The top of our robot cart is a work table on which users bolt racks and nests wherever the job wants them. Design the long plank for its front part. Two lie side by side, each covering a strip 120 mm wide.

Underneath is a 6 mm steel plate, and the planks can be fixed only from below, through it. The finished surface must be 20 mm above that plate, level with a rim round the table. The rim leaves 757 mm of length. Users fix things with M6 nuts for standard 8 mm slots. The nuts are 20 mm long and are slid in from a plank's end after the planks are down, so leave room there. A nut may be pulled up with 1 kN. Fixing lines should be no more than 40 mm apart. Coolant drips on it. 120 a year.

Standard slots at a regular pitch mean slotted aluminium profile, bought anodised and sawn to length; milling the slots would cost far more. The section is 120 × 20 mm, with three 8 mm slots in the top at a 40 mm pitch. The outer slots lie 20 mm from the edges, so the pitch carries on across the joint to the next plank.

Each slot is 9 mm deep, which leaves 11 mm of metal below. Its lips are 2.2 mm thick; a nut pulled with 1 kN shears them at 1,000 / (2 × 20 × 2.2) = 11 MPa. Bending loads them harder. Each lip stands out 3.9 mm; with half the pull at its very edge, the worst case, it bends at 500 × 3.9 / (20 × 2.2² / 6) = 121 MPa. Profile in 6063-T6 yields at 160 MPa or more, so the lips hold.

I cut it to 700 mm. Of the 757 mm available that leaves 57 mm, enough for a gap of more than 25 mm at each end to drop in a 20 mm nut.

Two M6 threads take screws from below, 40 mm from each end. They lie between slots, in the full thickness. Being two, they keep the plank from swinging; they lie on different lines, one each side of the middle slot, so that it fits either way round.

The model, in FreeCAD:

```python
"""Long slat."""

import FreeCAD as App
import Part
from FreeCAD import Vector

SLAT_W = 120
SLAT_T = 20
SLOT = [(4.1, 0), (4.1, 2.2), (8, 2.2), (8, 4.7), (4, 9)]  # half width, depth
SLOT_PITCH = 40
SLATS = {"Long slat": 700, "Middle slat": 455, "Short slat": 270}  # two of each
SLAT_SCREW = 40
X = Vector(1, 0, 0)
Z = Vector(0, 0, 1)


def slat_screws(name):
    return [(SLAT_SCREW, SLOT_PITCH), (SLATS[name] - SLAT_SCREW, 2 * SLOT_PITCH)]


def slat_section():
    """The section of a slat in (y, z), from the bottom anticlockwise, with its slots in the top."""
    w, t, c = SLAT_W, SLAT_T, 0.8
    points = [(c, 0), (w - c, 0), (w, c), (w, t - c), (w - c, t)]
    for u in (SLOT_PITCH, 0, -SLOT_PITCH):
        y = w / 2 + u
        points += [(y + half, t - deep) for half, deep in SLOT]
        points += [(y - half, t - deep) for half, deep in reversed(SLOT)]
    points += [(c, t), (0, t - c), (0, c)]
    corners = [Vector(0, y, z) for y, z in points]
    return Part.Face(Part.makePolygon(corners + corners[:1]))


name = "Long slat"

part = slat_section().extrude(X * SLATS[name])
for x, y in slat_screws(name):
    part = part.cut(Part.makeCylinder(6 / 2, SLAT_T, Vector(x, y, 0), Z))

result = part
Part.show(result)
```
